Two 4.5 mm leads, side by side, cross a robot's wrist joint through its hollow reducer. They need a guard from the reducer's input, which spins round them at up to 5,000 rpm. Depths are from the guard's seat on the wrist's floor.

- Floor: 18 mm fit, 7 mm deep, with two M3 threads on a 26 mm circle.
- Reducer: 19 mm bore, ending 65 mm deep.
- The guard is fixed to the wrist. The leads are clipped beyond both its ends, and twist inside it by up to 130° each way.
- Their sheaths must not chafe at either end, over years of welding cycles.
- No seal runs on the part.
- It goes in from the wrist's side. 400 a year.

The leads rub directly on this tube, and no seal needs a steel surface. So I turn it from acetal, which slides well and is kind to their sheaths.

The outside is 17 mm, which leaves 1 mm to the spinning input. The bore is 14 mm, so two leads that together measure 9 have room to twist. Both mouths are rounded at 1 mm, since that is where a moving lead would wear.

The tube is 67 mm long below its collar and ends 2 mm past the reducer, so no lead can touch the rotating edge. With a 1.5 mm wall and 60 mm standing free, it must start out straight: the first 6 mm are turned to 17.94 mm and fit the floor closely. A collar, 32 mm across and 2 thick, takes the two screws.

The part in build123d (millimetres):

```python
"""Pitch tube."""

from collections import namedtuple
from math import acos, atan2, cos, degrees, hypot, radians, sin, tan
from build123d import *

LEAD_IN, PIN_LEAD_IN = 0.5, 0.3
DRILL_POINT = 140
PLAY = 0.03  # off the diameter of a shaft or spigot in an H7 bore
Thread = namedtuple("Thread", "pitch drill clear head sink")
METRIC = {3: Thread(0.5, 2.5, 3.4, 5.5, 6.5), 4: Thread(0.7, 3.3, 4.5, 7, 8), 5: Thread(0.8, 4.2, 5.5, 8.5, 10),
          6: Thread(1, 5, 6.6, 10, 11), 8: Thread(1.25, 6.8, 9, 13, 15), 10: Thread(1.5, 8.5, 11, 16, 18),
          12: Thread(1, 11, 12.2, 0, 0), 16: Thread(2, 14, 18, 24, 30), 25: Thread(1.5, 23.5, 26, 0, 0), 32: Thread(1.5, 30.5, 33, 0, 0)}
WAYS = {"+X": (1, 0, 0), "-X": (-1, 0, 0), "+Y": (0, 1, 0), "-Y": (0, -1, 0), "+Z": (0, 0, 1), "-Z": (0, 0, -1)}
TURNS = {"+X": (0, 90, 0), "-X": (0, -90, 0), "+Y": (-90, 0, 0), "-Y": (90, 0, 0), "+Z": (0, 0, 0), "-Z": (180, 0, 0)}
CENTRE = (0, 0)


def polar(radius, angle, at=CENTRE):
    return at[0] + radius * cos(radians(angle)), at[1] + radius * sin(radians(angle))


def bolt_circle(d, count, start=0, at=CENTRE):
    return [polar(d / 2, start + 360 * k / count, at) for k in range(count)]


def inset(outline, wall):
    return tuple((a, b, r - wall) for a, b, r in outline)


def profile(outline):
    """The sketch inside an outline: arcs of its circles, counter-clockwise, and the tangents between them. A negative radius is hollow."""
    if len(outline) == 1:
        return Face(Wire.make_circle(outline[0][2], Plane((*outline[0][:2], 0))))
    tangents, edges = [], []
    for p, q in zip(outline, outline[1:] + outline[:1]):
        normal = degrees(atan2(q[1] - p[1], q[0] - p[0]) - acos((p[2] - q[2]) / hypot(q[0] - p[0], q[1] - p[1])))
        tangents.append((Vector(polar(p[2], normal, p)), Vector(polar(q[2], normal, q))))
    for (start, end), (following, _) in zip(tangents, tangents[1:] + tangents[:1]):
        edges.append(Edge.make_line(start, end))
        if (following - end).length > 1e-6:
            edges.append(Edge.make_tangent_arc(end, end - start, following))
    return Face(Wire(edges))


def sign(way):
    return -1 if way[0] == "-" else 1


def spot(way, level, at=CENTRE):
    return {"X": (level, at[0], at[1]), "Y": (at[0], level, at[1]), "Z": (at[0], at[1], level)}[way[-1]]


def facing(way, level, at=CENTRE):
    """A place on a face, with z along the way that the face looks."""
    return Pos(spot(way, level, at)) * Rot(TURNS[way])


def sketch_plane(axis, level):
    return {"X": Plane.YZ.offset(level), "Y": Plane.XZ.offset(-level), "Z": Plane.XY.offset(level)}[axis]


def pad(outline, axis, start, end, mode=Mode.ADD, draft=0):
    """Extrudes an outline along an axis, in the part that is being built."""
    sketch = sketch_plane(axis, start) * (profile(outline) if isinstance(outline, tuple) else outline)
    way = Vector(WAYS[("+" if end > start else "-") + axis])
    face = sketch.faces()[0]
    extrude(face if face.normal_at().dot(way) > 0 else -face, amount=abs(end - start), dir=way, taper=draft, mode=mode)


def edges_at(part, axis, level):
    """The edges that lie in the plane across an axis."""
    k = "XYZ".index(axis)
    return ShapeList(e for e in part.edges() if all(abs(tuple(e @ t)[k] - level) < 1e-4 for t in (0, 0.4, 1)))


def lump(outline, axis, start, end, first=0, last=0, draft=0):
    """An extrusion with rounded edges at its first or last face."""
    with BuildPart() as solid:
        pad(outline, axis, start, end, draft=draft)
        for level, radius in ((start, first), (end, last)):
            if radius:
                fillet(edges_at(solid, axis, level), radius)
    return solid.part


def turned(*points):
    """The solid of a half section (radius, z) about the z axis."""
    return Solid.revolve(Face(Wire.make_polygon([(r, 0, z) for r, z in points])), 360, Axis.Z)


def stepped(*steps):
    """The half section of diameters (d, from z, to z), one after the other."""
    return [(d / 2, z) for d, *ends in steps for z in ends]


Facing = namedtuple("Facing", "name way level outline rise")  # all that stands up to rise over the level
Bore = namedtuple("Bore", "name way level at d depth cored fit", defaults=(0, False))  # a fit is H7, with a lead-in
Groove = namedtuple("Groove", "name way level at d width depth")
Slot = namedtuple("Slot", "name way level outline depth")  # H7 across its flanks, with a lead-in
Holes = namedtuple("Holes", "name way level points d depth kind through sink", defaults=("drill", True, None))  # sink: (d, depth)


def clearance(name, way, level, points, size, depth, sunk=0):
    return Holes(name, way, level, points, METRIC[size].clear, depth, sink=(METRIC[size].sink, sunk) if sunk else None)


def drilling(holes):
    """The drill's diameter, the depth of that diameter, and the depth of its point."""
    d = {"drill": holes.d, "ream": holes.d - 0.2}.get(holes.kind) or METRIC[holes.d].drill
    extra = 0.5 if holes.through else {"drill": 0, "ream": 1}.get(holes.kind, 3 * (holes.d - d))
    return d, holes.depth + extra, holes.depth + extra + d / 2 / tan(radians(DRILL_POINT / 2))


def cutter(feature):
    """The solids that a feature takes away."""
    f, s = feature, sign(feature.way)
    if isinstance(f, Facing):
        return [lump(f.outline, f.way[1], f.level, f.level + s * f.rise)]
    if isinstance(f, Bore):
        mouth = [(f.d / 2 + LEAD_IN, 0), (f.d / 2, -LEAD_IN)] if f.fit else [(f.d / 2, 0)]
        return [facing(f.way, f.level, f.at) * turned((0, 0), *mouth, (f.d / 2, -f.depth), (0, -f.depth))]
    if isinstance(f, Groove):
        return [facing(f.way, f.level, f.at) * turned(*stepped((f.d + f.width, 0, -f.depth), (f.d - f.width, -f.depth, 0)))]
    if isinstance(f, Slot):
        return [lump(f.outline, f.way[1], f.level, f.level - s * f.depth) + lump(inset(f.outline, -PIN_LEAD_IN), f.way[1], f.level, f.level - 2 * s * PIN_LEAD_IN, draft=45)]
    d, full, tip = drilling(f)
    steps = [(f.sink[0], 0, -f.sink[1])] if f.sink else []
    top = steps[0][2] if steps else 0
    steps += [(f.d, top, -full)] if f.through or f.kind == "drill" else [(f.d, top, -f.depth), (d, -f.depth, -full)]
    (r, _), *wall = stepped(*steps)
    mouth = [(r + PIN_LEAD_IN, 0), (r, -PIN_LEAD_IN)] if f.kind == "ream" and not f.sink else [(r, 0)]
    hole = turned((0, 0), *mouth, *wall, (0, -tip))
    return [facing(f.way, f.level, p) * hole for p in f.points]


def machine(features):
    """Cuts the features from the part that is being built."""
    for feature in features:
        add(cutter(feature), mode=Mode.SUBTRACT, clean=False)


J4_TUBE = (26, 22)
ROOT_WALL = 12
J5_OUTPUT_Y = -56


def tube_screws(tube):
    return bolt_circle(tube[0] + 9, 2, 90)


CLAMP_SCREWS = bolt_circle(J4_TUBE[0] + 9, 2)
WRIST_FLOOR = -49
J5_TUBE = (17, 14)
TUBE = {"J4": (*J4_TUBE, ROOT_WALL, 112), "J5": (*J5_TUBE, WRIST_FLOOR - J5_OUTPUT_Y, 67)}  # outside, bore, seat's length, length
TUBE_COLLAR, MOUTH = 2, {"J4": 0, "J5": 1}  # the plastic tube's mouths are rounded
SEAL_CONE = (1.25, 3.5)  # height and length, to ISO 6194-1: only for J4, another joint's tube, which is of steel and runs in seals


def tube_section(joint):
    outside, _, seat, length = TUBE[joint]
    r, snug = outside / 2, (outside + 1 - 2 * PLAY) / 2
    tip, cone = SEAL_CONE if joint == "J4" else (PIN_LEAD_IN, PIN_LEAD_IN)
    return [(r - tip, -length), (r, cone - length), (r, -seat), (snug, 1 - seat), (snug, 0), (r + 7.5, 0), (r + 7.5, TUBE_COLLAR)]


def collar_holes(joint):
    return clearance("screws", "+Z", TUBE_COLLAR, tube_screws(TUBE[joint]) + CLAMP_SCREWS * (joint == "J4"), 3, TUBE_COLLAR)


def mouths(tube, bore):
    return tube.edges().filter_by(GeomType.CIRCLE).filter_by(lambda e: abs(e.radius - bore / 2) < 1e-3)


joint = "J5"

_, bore, _, length = TUBE[joint]
with BuildPart() as tube:
    add(turned((bore / 2, -length), *tube_section(joint), (bore / 2, TUBE_COLLAR)))
    if MOUTH[joint]:
        fillet(mouths(tube, bore), MOUTH[joint])
    machine([collar_holes(joint)])

result = tube.part
```
